We need a docking lug for the upper rear corner of a wafer scrubber's base frame. A neighbouring machine is bolted to it with one M10 bolt along y.

Datum: the inside corner between a vertical post and the rail above it, at their front faces. The post's side face is x = 0, the rail's underside z = 0, and both front faces y = 0. The lug lies towards -x and -z. Post and rail are mild steel tube, 40 mm deep in y with 4 mm walls, and are painted after the frame is finished.

The bolt's axis is at x = -34, z = -33. Worst load: the 750 kg machine is dragged up to its neighbour by two of its four lugs. With friction of 0.5 that is about 1.85 kN on this one, along y. Forty a year.

The bolt sits in an inside corner, so a flat plate can be welded to the post along one edge and to the rail along another. It is S235 like the frame, and is powder coated with it. At 40 a year it is laser-cut from 12 mm plate, hole included.

The plate is 60 mm wide and 58 mm high. That leaves 20 mm of steel beside the hole and 19 mm below it. The hole is 12 mm, which gives an M10 bolt 1 mm of play all round for two frames that never line up exactly.

If the rail's edge had to carry everything, the stress there would be 1850 × 33/(60 × 12²/6) = 42 MPa, well under the steel's 235 MPa. The post's edge shares the load. The corners are only broken to 1 mm, so the plate fills the corner for welding.

The model, in OpenSCAD:

```openscad
// Upper rear lug. The origin is its lower corner away from the post,
// which lies at x = -60, z = -58 from the corner of post and rail.

$fn = 96;

LUG_T = 12;

width = 60;
height = 58;
corner_r = 1;
hole = [26, 25];  // x, z
hole_d = 12;

module oblong(u, v, radius) {
    offset(r = radius)
        translate([radius, radius])
            square([u - 2 * radius, v - 2 * radius]);
}

module lug() {
    translate([0, LUG_T, 0])
        rotate([90, 0, 0])
            linear_extrude(height = LUG_T)
                difference() {
                    oblong(width, height, corner_r);
                    translate(hole)
                        circle(d = hole_d);
                }
}

lug();
```
